Two small motors lie across a robot's forearm, one from each side, and each needs a mount that lets its belt be tightened. That makes 2,000 mounts a year.

Take the motor's axis as origin and x along the belt. The motor has a 28 mm square flange, a 20 mm pilot 1.5 mm high, and two M2.5 threads on a 33 mm circle, at 45° and 225°. It drops through a window in the forearm's flat side that is 31.7 mm high (y ±15.8) and longer than the motor in x. M3 threads wait at (0, ±23). Peak belt pull is 31 N plus tension. The belt runs 6.75 mm above the motor's flange, and adjustment should be 1.5 mm each way. A cover guards the space to IP30, which keeps out no water, so the robot is for dry rooms.

The mount bridges the window and clamps flat on the forearm, so a plain laser-cut plate is enough. It is 2 mm DC01 steel, zinc plated. At that thickness the 1.5 mm pilot stays below its top face, and the motor's 2.5 mm screw heads end 4.5 mm above the flange, under the belt.

The middle is 32 mm wide, with a 20.2 mm hole for the pilot and two 2.9 mm holes for the motor's screws. Ears reach to y ±28 and rest on the metal beyond the window's edges. Their slots give 1.5 mm each way along the belt.

Two M3 screws at about 2.2 kN each hold 2 × 2,200 × 0.15 = 660 N by friction. That is some twenty times the 31 N pull, and still ten times if tension adds as much again, so the slots need no teeth or stop screw.

The model, in build123d:

```python
"""Wrist motor plate."""

import math
from collections import namedtuple
from build123d import *

def corners(*points):
    """The outline of a polygon (u, v, corner radius)."""
    circles = []
    for k, (u, v, r) in enumerate(points):
        here = Vector(u, v)
        back, ahead = ((Vector(*p[:2]) - here).normalized() for p in (points[k - 1], points[(k + 1) % len(points)]))
        turn = ahead.cross(back).Z
        centre = here + (back + ahead) * (r / abs(turn))
        circles.append((centre.X, centre.Y, math.copysign(r, turn)))
    return circles


def both_sides(*right):
    """A symmetric polygon from its right half, listed upward."""
    return corners(*right, *[(-u, v, r) for u, v, r in reversed(right)])


def ring_of(count, diameter, start=0, about=(0, 0)):
    turns = [math.radians(start + 360 * k / count) for k in range(count)]
    return [(about[0] + diameter / 2 * math.cos(a), about[1] + diameter / 2 * math.sin(a)) for a in turns]


def pitch_radius(teeth):
    return teeth * BELT_PITCH / math.tau


def centres(stage):
    """The centre distance at which a stage's belt is taut."""
    free = BELT_PITCH * (stage.belt - (stage.driver + stage.driven) / 2)
    return (free + math.sqrt(free ** 2 - 8 * (pitch_radius(stage.driven) - pitch_radius(stage.driver)) ** 2)) / 4


def leg(slant, other):
    return math.sqrt(slant ** 2 - other ** 2)


def polar(radius, angle):
    return ring_of(1, 2 * radius, angle)[0]


def sector(size):
    """The outline of a piece of a ring about the origin, between two radii and two angles."""
    def corner(radius, angle, way):
        return (*polar(radius + 0.005, angle + way * math.degrees(math.asin(size.corner / radius))), size.corner)
    near, far = size.inner + size.corner, size.outer - size.corner
    return [corner(near, size.start, 1), corner(far, size.start, 1), (0, 0, size.outer),
            corner(far, size.end, -1), corner(near, size.end, -1), (0, 0, -size.inner)]


ELBOW_OFFSET = 50
AXIS = [(0, 0)]
LEAD_IN = 0.5
THREAD_PITCH = {2.5: 0.45, 3: 0.5, 4: 0.7, 5: 0.8}
CLEARANCE = {2.5: 2.9, 3: 3.4, 4: 4.5, 5: 5.5, 8: 9}
BELT_PITCH = 3
Stage = namedtuple("Stage", "driver driven belt width gear")
STAGE = {"J1": Stage(24, 48, 68, 9, 50), "J2": Stage(24, 48, 118, 9, 80), "J3": Stage(24, 30, 116, 9, 80),
         "J4": Stage(24, 30, 52, 6, 50), "J5": Stage(16, 20, 74, 4, 50), "J6": Stage(16, 16, 98, 4, 50)}
Frame = namedtuple("Frame", "side pilot pcd screw shaft reach plate ear brake")
BIG, SMALL = Frame(40, 30, 46, 4, 8, 19.5, 3, 29, 30), Frame(28, 20, 33, 2.5, 5, 12, 2, 23, 12)
TENSION = 1.5
J4_MOTOR = (-leg(centres(STAGE["J4"]), 19), ELBOW_OFFSET + 19)
J4_POSTS = [(16.5, ELBOW_OFFSET + 26.5), (-30, ELBOW_OFFSET - 8)]


def spot(axis, u, v, w):
    return Vector({"X": (w, u, v), "Y": (u, w, v), "Z": (u, v, w)}[axis])


def seat(axis, point, level, way=1, across=(1, 0)):
    """A place on a face square to the axis; its z points that way along the axis."""
    return Plane(spot(axis, *point, level), x_dir=spot(axis, *across, 0), z_dir=spot(axis, 0, 0, way)).location


def arcs(circles, grow=0):
    """Start, middle, end and signed radius of each arc of an outline."""
    normals = []
    for (u0, v0, r0), (u1, v1, r1) in zip(circles, circles[1:] + circles[:1]):
        normals.append(math.atan2(v1 - v0, u1 - u0) - math.acos((r0 - r1) / math.hypot(u1 - u0, v1 - v0)))
    found = []
    for k, (u, v, r) in enumerate(circles):
        start = normals[k - 1]
        sweep = (normals[k] - start) % math.tau - (r < 0) * math.tau
        found.append((*[(u + (r + grow) * math.cos(start + f * sweep), v + (r + grow) * math.sin(start + f * sweep)) for f in (0, 0.5, 1)],
                      r + grow))
    return found


def sketch(axis, circles, level, grow=0):
    """An outline as a face square to the axis."""
    if len(circles) == 1:
        return Face(Wire.make_circle(circles[0][2] + grow, Plane(seat(axis, circles[0][:2], level))))
    bows, edges = arcs(circles, grow), []
    for bow, following in zip(bows, bows[1:] + bows[:1]):
        edges.append(Edge.make_three_point_arc(*[spot(axis, *p, level) for p in bow[:3]]))
        edges.append(Edge.make_line(spot(axis, *bow[2], level), spot(axis, *following[0], level)))
    return Face(Wire(edges))


def pad(axis, circles, start, end, draft=0, grow=0, mode=Mode.ADD):
    """Extrudes an outline between two levels; with draft it narrows toward the end."""
    if draft:
        narrow = grow - abs(end - start) * math.tan(math.radians(draft))
        return loft([sketch(axis, circles, start, grow), sketch(axis, circles, end, narrow)], ruled=True, mode=mode)
    return extrude(sketch(axis, circles, start, grow), abs(end - start), dir=spot(axis, 0, 0, end - start).normalized(), mode=mode)


def flat_face(axis, points, level=0):
    return Face(Wire.make_polygon([spot(axis, u, v, level) for u, v in points]))


def machine(cuts, frame=Location()):
    for cut in cuts:
        way, depth, r = math.copysign(1, cut.top - cut.bottom), abs(cut.top - cut.bottom), cut.d / 2
        if cut.kind == "face":
            pad(cut.axis, [(0, 0, 500)], cut.top + 10 * way, cut.bottom, mode=Mode.SUBTRACT)
        elif cut.kind == "pocket":
            pad(cut.axis, cut.where, cut.top, cut.bottom, mode=Mode.SUBTRACT)
        elif cut.kind == "groove":
            pad(cut.axis, sector(cut.where), cut.top, cut.bottom, mode=Mode.SUBTRACT)
        else:
            wall = [(r + LEAD_IN, 0), (r, -LEAD_IN), (r, -depth)] if cut.kind == "bore" else [(r, 0), (r, -depth)]
            if cut.kind == "tap":
                pitch = THREAD_PITCH[cut.d]
                wall += [(r - pitch / 2, -depth), (r - pitch / 2, -depth - 2 * pitch)]
            tool = Solid.revolve(flat_face("Y", [(0, 0), *wall, (0, wall[-1][1])]), 360, Axis.Z)
            with Locations(*[frame * seat(cut.axis, p, cut.top, way, (0.6, 0.8)) for p in cut.where]):
                add(tool, mode=Mode.SUBTRACT)


def shifted(points, by):
    return [(u + by[0], v + by[1]) for u, v in points]


def ears(frame, motor):
    return shifted([(0, -frame.ear), (0, frame.ear)], motor)


Plate = namedtuple("Plate", "axis outline openings start end cuts", defaults=((),))


def holes(points, d):
    return [[(u, v, d / 2)] for u, v in points]


def motor_plate(frame, outline, slots, along):
    """A plate about the motor's axis that slides in its slots to tension the belt."""
    du, dv = (TENSION * a for a in along)
    r = CLEARANCE[4 if frame is BIG else 3] / 2
    return Plate("Z", outline, [*holes(AXIS, frame.pilot + 0.2), *holes(ring_of(2, frame.pcd, 45), CLEARANCE[frame.screw]),
                                *[[(u - du, v - dv, r), (u + du, v + dv, r)] for u, v in slots]], 0, frame.plate)


J4_SLOTS = shifted(J4_POSTS, (-J4_MOTOR[0], -J4_MOTOR[1]))
MOTOR_PLATE = {
    "J1 motor plate": motor_plate(BIG, both_sides((12, -39, 6), (21, -21, 3), (21, 21, 3), (12, 39, 6)), ears(BIG, (0, 0)), (1, 0)),
    "Arm motor plate": motor_plate(BIG, both_sides((7, -36, 4), (21, -21, 3), (21, 21, 3), (7, 36, 4)), ears(BIG, (0, 0)), (0, 1)),
    "J4 motor plate": motor_plate(BIG, corners((-21, -21, 3), (-6, -34, 4), (11, -34, 4), (20, -24, 3), (20, -12, 4), (32, 0, 4), (55.5, 0, 3),
                                               (55.5, 15, 3), (21, 21, 3), (-21, 21, 3)), J4_SLOTS, (1, 0)),
    "Wrist motor plate": motor_plate(SMALL, both_sides((7, -28, 3), (16, -16, 3), (16, 16, 3), (7, 28, 3)), ears(SMALL, (0, 0)), (1, 0))}
shape = MOTOR_PLATE["Wrist motor plate"]

with BuildPart() as sheet:
    pad(shape.axis, shape.outline, shape.start, shape.end)
    for opening in shape.openings:
        pad(shape.axis, opening, shape.start, shape.end, mode=Mode.SUBTRACT)
    machine(shape.cuts)

result = sheet.part
```
